The fixed foot of a floor-mounted robot arm of 130 kg. Datum: floor z = 0, first axis at x = y = 0, front toward −y.

- Floor: four M16 threads on a 250 mm square.
- Slewing reducer on top: fixed disc of 176 mm, underside at z = 220, nine M10 threads on a 136 mm circle, one 6 mm dowel on the same circle, midway between two of them. Its rotating body starts at z = 227. A 70 mm cable collar hangs 5 mm below the disc.
- Front stop pin at y = −124: 18 mm shank, M16 × 1.5 tail, 47 mm deep, shoulder at z = 214. It takes 7.3 kN sideways at z = 234.
- Rear connector plate, 140 × 170 mm, at y = 134, centred at z = 110. Eight M4 screws at x ±63 and ±26 and ±78 mm from its centre height. Its fittings need a 112 × 144 mm opening.
- A cable loop of 72 mm radius hangs inside.
- Protective earth: one M6 screw, up into the roof from inside.
- The turning part's zero mark stands at the rear, at x = 0, y = 134, from z = 224 up.
- Peak loads: 900 N m about the vertical, 2,450 N m tilting at the floor. The second axis gives 1,400 N m of it at z = 450, and the thrust that swings the arm the rest, with the arm's mass taken 0.6 m above that axis: 1,400 / 0.6 × 0.45 = 1,050 N m.
- Indoors, dust and splashes. 1,500 a year.

The base has to be stiff and hollow, and its weight stands on the floor, so it is cast iron, sand-cast with cores. Milling then finishes only the seats.

A cone from 292 to 220 mm across, with four flats, leads the tilting moment to the floor bolts. It is worst when the arm points over a corner, where one bolt takes 2,450 / (0.25 × √2) ≈ 6.9 kN, which is little for an M16. Its wall is 11 mm, which leaves the cable loop its room. The roof is 20 mm thick, and 18 mm at the milled seats of the nine M10 screws that come up from inside. The reducer's disc sits in a 4 mm deep seat, and an 84 mm hole passes the collar. The earth screw's hole stands 12 mm outward of the dowel's. Right under it, 13.4 and 10.1 mm deep in 20 mm of roof, the two would run into each other; now 6 mm of iron stays between them.

The foot is 283 mm square and 18 mm thick. A cross-shaped relief, 3 mm deep, leaves four corner feet, so the base bears round its bolts. But the relief runs out through all four sides, and these gaps, 100 × 3 mm each, would let dust and splashes in to the connector's wiring. So a strip of closed-cell rubber, 100 mm long, 15 mm wide and 5 mm thick, is glued into each before the base is bolted down, and the floor squeezes it to 3 mm. The wall behind the connector plate is at least 20 mm thick for its tapped holes.

The front boss holds the stop pin in a reamed hole. Shank and threaded tail together press the iron with 7,300 × (4×47 + 6×20) / (18 × 47²) ≈ 57 MPa, which it bears.

The part in build123d (millimetres):

```python
"""Base."""

import functools
import math
from typing import NamedTuple
from build123d import *

X, Y, Z = Vector(1, 0, 0), Vector(0, 1, 0), Vector(0, 0, 1)


class Holes(NamedTuple):
    """Like holes, drilled along way from their mouths or screw seats."""
    at: list
    way: Vector
    d: float
    depth: float
    kind: str = "clear"  # or "tap" (blind), "tap through", "ream" (blind), "ream through", "spot" (a spot face)
    sink: tuple = ()  # counterbore above the seat: diameter, height
    pitch: float = 0  # of a fine thread


class Bore(NamedTuple):
    """A stepped bore, cut along way from a face: steps of (diameter, depth from the face)."""
    at: tuple
    way: Vector
    steps: list
    seats: tuple = (0,)  # the steps that have a lead-in


class Mark(NamedTuple):
    """A zero mark: a groove between two points of a face that looks along up. The two marks of an axis line up at its zero."""
    start: tuple
    end: tuple
    up: Vector


class Turned(NamedTuple):
    """A piece turned about z from z = 0: steps of (diameter, up to z), with chamfered edges."""
    outside: list
    inside: list = []
    edge: float = 0.5


class Stop(NamedTuple):
    """A stop pin: its shank slips into a reamed seat, and its tail is screwed in until the hexagon collar bears."""
    shank: float
    thread: float
    seat: float  # length of shank and tail
    flats: float
    collar: float
    stem: float
    height: float  # above the seat's mouth

    @property
    def blank(self):
        corners = math.ceil(self.flats / math.cos(math.pi / 6))
        return Turned([(self.thread, STOP_TAIL), (self.shank - PLAY, self.seat), (corners, self.seat + self.collar), (self.stem, self.seat + self.height)])

    @property
    def sleeve(self):
        return self.height - self.collar - STOP_ROOT


class Reducer(NamedTuple):
    """Heights count from the carrier's face."""
    carrier: float
    gap: float
    body: float
    flange_from: float
    flange: float
    face: float
    spigot: float
    length: float
    bore: float


def spaced(count, first=0.0):
    return [first + 360 * k / count for k in range(count)]


def bolt_circle(centre, way, pcd, angles):
    u, v = (X, Y) if way.Z else (X, Z) if way.Y else (Y, Z)
    return [Vector(centre) + (u * math.cos(math.radians(a)) + v * math.sin(math.radians(a))) * pcd / 2 for a in angles]


def stop_seat(stop, at, way, blind=False):
    """The reamed hole of a stop pin, and the thread behind it."""
    return (Holes(at, way, stop.shank, stop.seat - STOP_TAIL + LEAD_IN, "ream"),
            Holes(at, way, stop.thread, stop.seat + 2 * STOP_PITCH * blind, "tap" if blind else "tap through", pitch=STOP_PITCH))


def dowel_seat(at, way, d, depth, kind="ream"):
    """The holes that dowels are pressed into."""
    return Holes(at, way, d - TIGHT / 2, depth, kind)


def pilot_drill(d):
    """The drill that goes before a reamer."""
    return round(d - 0.2, 1) if d < 13 else d - 0.25


DRAFT = math.tan(math.radians(1.2))
PLAY = 0.04
TIGHT = 0.02  # of press fits; half of it on dowels and some bearings
LEAD_IN = 0.5
MARK_W, MARK_DEPTH = 1.5, 0.8
PITCH = {3: 0.5, 4: 0.7, 5: 0.8, 6: 1, 8: 1.25, 10: 1.5, 12: 1.75, 16: 2}
CLEAR = {3: 3.4, 4: 4.5, 5: 5.5, 6: 6.6, 8: 9, 10: 11, 16: 18}
RUN_OUT, REAM_ROOM, DRILL_POINT = 2.5, 1, 140
REDUCER_DOWEL = 6
J1_REDUCER = Reducer(176, 7, 222, 30, 222, 55, 182, 67, 61)
SEAT = 4  # depth of each carrier in its casting
J1_CARRIER = (136, spaced(9, 10))
CARRIER_PIN = [30]
STOPS = {"J1": Stop(18, 16, 47, 19, 4, 12, 30), "J2": Stop(22, 20, 50, 24, 10, 16, 40), "J3": Stop(22, 20, 46, 24, 4, 12, 30)}  # J1 is the first axis; the other two pins sit higher up the arm
STOP_TAIL = 12
STOP_PITCH = 1.5
STOP_ROOT = 2
FOOT, FOOT_H, FOOT_CORNER, FOOT_PITCH, FOOT_RELIEF = 283, 18, 9, 250, (100, 3)
BASE_H, BASE_CONE, BASE_FLATS, BASE_WALL, BASE_ROOF = 216, (146, 110), (127, 108), 11, 200
J1_FACE = 220
BASE_TOP = J1_FACE + SEAT
BASE_NECK, RIM_NOTCH = 196, (102, 46, 7)  # a notch at each corner of the rim: from the axis, width, depth
STOP_RADIUS, STOP_BOSS, STOP_BOSS_EDGE = 124, (33, 167, 214), 5
PANEL_Y = 134
PANEL_Z = 110
PANEL = (140, 170)
PANEL_WINDOW = (112, 144)
PANEL_SCREWS = [(x, z) for x in (-63, 63) for z in (-78, -26, 26, 78)]
FOOT_HOLES = Holes([(x * FOOT_PITCH / 2, y * FOOT_PITCH / 2, FOOT_H - 2) for x in (-1, 1) for y in (-1, 1)], -Z, CLEAR[16], FOOT_H - 2, sink=(36, 2))
BASE_BORE = Bore((0, 0, BASE_TOP), -Z, [(J1_REDUCER.carrier, SEAT), (84, BASE_TOP - BASE_ROOF + 1)])
BASE_BOLTS = Holes(bolt_circle((0, 0, J1_FACE), Z, *J1_CARRIER), -Z, CLEAR[10], J1_FACE - BASE_ROOF)
BASE_SEATS = Holes(bolt_circle((0, 0, BASE_ROOF), Z, *J1_CARRIER), Z, 22, 2, "spot")
BASE_STOP = stop_seat(STOPS["J1"], [(0, -STOP_RADIUS, STOP_BOSS[2])], -Z)
BASE_STOP_FACE = Holes([(0, -STOP_RADIUS, BASE_H)], -Z, STOP_BOSS[0] + 1, BASE_H - STOP_BOSS[2], "spot")
BASE_DOWEL = dowel_seat(bolt_circle((0, 0, J1_FACE), Z, J1_CARRIER[0], CARRIER_PIN), -Z, REDUCER_DOWEL, 8)
BASE_MARK, MARK_RIB = Mark((0, 116, J1_FACE), (0, 131, J1_FACE), Z), (16, 28, 190)  # on a rib at the rear: width, depth, foot
BASE_PANEL = Holes([(x, PANEL_Y, PANEL_Z + z) for x, z in PANEL_SCREWS], -Y, 4, 10, "tap")
BASE_EARTH = Holes([(69.3, 40, BASE_ROOF)], Z, 6, 10, "tap")  # 12 outward of the dowel, whose hole it would meet


def side(y):
    """The plane of side outlines (x, z)."""
    return Plane.XZ.offset(-y)


def outline(corners, plane=Plane.XY):
    """A sketch through corners (u, v), or (u, v, radius) where the corner is rounded."""
    bends = []
    for before, (u, v, *radius), after in zip(corners[-1:] + corners[:-1], corners, corners[1:] + corners[:1]):
        here = Vector(u, v)
        a, b = (Vector(*before[:2]) - here).normalized(), (Vector(*after[:2]) - here).normalized()
        if radius and radius[0]:
            half = math.radians(a.get_angle(b)) / 2
            reach, bulge = radius[0] / math.tan(half), radius[0] / math.sin(half) - radius[0]
            bends.append([here + a * reach, here + (a + b).normalized() * bulge, here + b * reach])
        else:
            bends.append([here])
    edges = []
    for bend, following in zip(bends, bends[1:] + bends[:1]):
        if len(bend) == 3:
            edges.append(Edge.make_three_point_arc(*bend))
        edges.append(Edge.make_line(bend[-1], following[0]))
    return plane * Face(Wire(edges))


def oblong(width, height, radius=0, at=(0, 0)):
    return [(at[0] + u * width / 2, at[1] + v * height / 2, radius) for u, v in ((-1, -1), (1, -1), (1, 1), (-1, 1))]


def octagon(across, corner=None, radius=0, at=(0, 0)):
    """A square with its corners cut off; a regular octagon if corner is left out."""
    a = across / 2
    b = a - corner if corner else a * math.tan(math.pi / 8)
    return [(at[0] + u, at[1] + v, radius) for u, v in ((a, -b), (a, b), (b, a), (-b, a), (-a, b), (-a, -b), (-b, -a), (b, -a))]


def level(shape, axis, at):
    """The edges that lie flat at one level."""
    return [e for e in shape.edges() if all(abs((e @ t).dot(axis) - at) < 0.01 for t in (0, 0.3, 0.7))]


def block(x0, x1, y0, y1, z0, z1):
    return Solid.make_box(x1 - x0, y1 - y0, z1 - z0, Plane((x0, y0, z0)))


def spun(profile, at=(0, 0, 0), way=Z):
    """A profile of (radius, height) revolved about way."""
    return Plane(at, z_dir=way) * Solid.revolve(outline(profile, Plane.XZ), 360, Axis.Z)


def boss(top, way, d, height, edge=0, draft=3 * DRAFT):
    """A cast boss that widens along way from its top face; edge rounds its far end."""
    return spun([(0, 0), (d / 2, 0), (d / 2 + draft * height, height, edge), (0, height)], top, way)


def drilled(*patterns):
    """What drills, taps and reamers take out."""
    cuts = []
    for h in patterns:
        r, pitch = h.d / 2, h.pitch or PITCH.get(h.d, 0)
        profile = [(0, -h.sink[1]), (h.sink[0] / 2, -h.sink[1]), (h.sink[0] / 2, 0), (r, 0)] if h.sink else [(0, 0), (r, 0)]
        profile.append((r, h.depth))
        if h.kind in ("tap", "ream"):
            core, end = ((h.d - pitch) / 2, h.depth + RUN_OUT * pitch) if h.kind == "tap" else (pilot_drill(h.d) / 2, h.depth + REAM_ROOM)
            profile += [(core, h.depth), (core, end), (0, end + core / math.tan(math.radians(DRILL_POINT / 2)))]
        else:
            profile.append((0, h.depth))
        cuts += [spun(profile, p, h.way) for p in h.at]
    return cuts


def bored(*bores):
    """What boring takes out."""
    cuts = []
    for b in bores:
        profile, top = [(0, 0)], 0
        for k, (d, depth) in enumerate(b.steps):
            profile += ([(d / 2 + LEAD_IN, top), (d / 2, top + LEAD_IN)] if k in b.seats else [(d / 2, top)]) + [(d / 2, depth)]
            top = depth
        cuts.append(spun(profile + [(0, top)], b.at, b.way))
    return cuts


def slot(start, end, up, width, height):
    """A round-ended slot between two centres on its floor."""
    along = Vector(end) - Vector(start)
    with BuildPart() as cut:
        with BuildSketch(Plane(Vector(start) + along / 2, along, up)):
            SlotCenterToCenter(along.length, width)
        extrude(amount=height)
    return cut.part


def engraved(*marks):
    return [slot(Vector(m.start) - m.up * MARK_DEPTH, Vector(m.end) - m.up * MARK_DEPTH, m.up, MARK_W, 2 * MARK_DEPTH) for m in marks]


def pedestal(less, z0, z1):
    """The base's cone with its four flats, less a wall."""
    at = lambda pair, z: pair[0] + (pair[1] - pair[0]) * (z - FOOT_H) / (BASE_H - FOOT_H) - less
    with BuildPart() as cone:
        revolve(outline([(0, z0), (at(BASE_CONE, z0), z0), (at(BASE_CONE, z1), z1, 5), (0, z1)], Plane.XZ), Axis.Z)
        loft([outline(oblong(2 * at(BASE_FLATS, z), 2 * at(BASE_FLATS, z)), Plane.XY.offset(z)) for z in (z0 - 1, z1 + 1)], ruled=True, mode=Mode.INTERSECT)
    return cone.part


@functools.cache
def base_skin():
    with BuildPart() as skin:
        extrude(outline(octagon(FOOT, FOOT_CORNER, 4)), FOOT_H, taper=2)
        add(pedestal(0, FOOT_H - 1, BASE_H))
        fillet([e for e in level(skin.part, Z, FOOT_H) if max(abs((e @ 0.5).X), abs((e @ 0.5).Y)) < BASE_FLATS[0] + 1], 5)
        back, width, depth = RIM_NOTCH
        for turn in spaced(4, 45):
            extrude(outline(oblong(30, width, 3, (back + 15, 0)), Plane.XY.offset(BASE_H - depth).rotated((0, 0, turn))), depth + 1, taper=-10, mode=Mode.SUBTRACT)
        add(boss((0, 0, BASE_TOP), -Z, BASE_NECK, 12))
        add(boss(BASE_STOP[0].at[0], -Z, STOP_BOSS[0], STOP_BOSS[2] - STOP_BOSS[1], STOP_BOSS_EDGE))
        extrude(outline(oblong(29, 30, at=(0, -110)), Plane.XY.offset(STOP_BOSS[1])), STOP_BOSS[2] - STOP_BOSS[1] - 3, taper=2)
        extrude(outline(oblong(PANEL[0] + 12, 60, at=(0, PANEL_Y - 24)), Plane.XY.offset(FOOT_H - 1)), PANEL_Z + PANEL[1] / 2 - 14, taper=1.2)
        width, depth, foot = MARK_RIB
        extrude(outline(oblong(width, depth, 3, (0, BASE_MARK.end[1] - depth / 2)), Plane.XY.offset(foot)), J1_FACE - foot, taper=1.2)
    return skin.part


def base_room():
    """The cored hollow; the wall is thicker behind the connector plate."""
    with BuildPart() as room:
        add(pedestal(BASE_WALL, -4, BASE_ROOF))
        add(block(-150, 150, PANEL_Y - 20, 150, -5, BASE_H), mode=Mode.SUBTRACT)
    return room.part


def panel_window():
    return Solid.extrude(outline(oblong(*PANEL_WINDOW, 11, (0, PANEL_Z)), side(PANEL_Y + 10)), -Y * 56)


with BuildPart() as base:
    add(base_skin())
    add(base_room(), mode=Mode.SUBTRACT)
    add(block(-90, 90, PANEL_Y, 150, FOOT_H + 6, BASE_H), mode=Mode.SUBTRACT)
    for turn in (0, 90):  # leaves four feet; a glued rubber strip closes each gap between them
        Box(FOOT + 2, FOOT_RELIEF[0], 2 * FOOT_RELIEF[1], rotation=(0, 0, turn), mode=Mode.SUBTRACT)
    add(panel_window(), mode=Mode.SUBTRACT)
    add(bored(BASE_BORE), mode=Mode.SUBTRACT)
    add(drilled(FOOT_HOLES, BASE_BOLTS, BASE_SEATS, BASE_STOP_FACE, BASE_DOWEL, BASE_PANEL, BASE_EARTH) + engraved(BASE_MARK), mode=Mode.SUBTRACT)
    for holes in BASE_STOP:
        add(drilled(holes), mode=Mode.SUBTRACT)

result = base.part
```
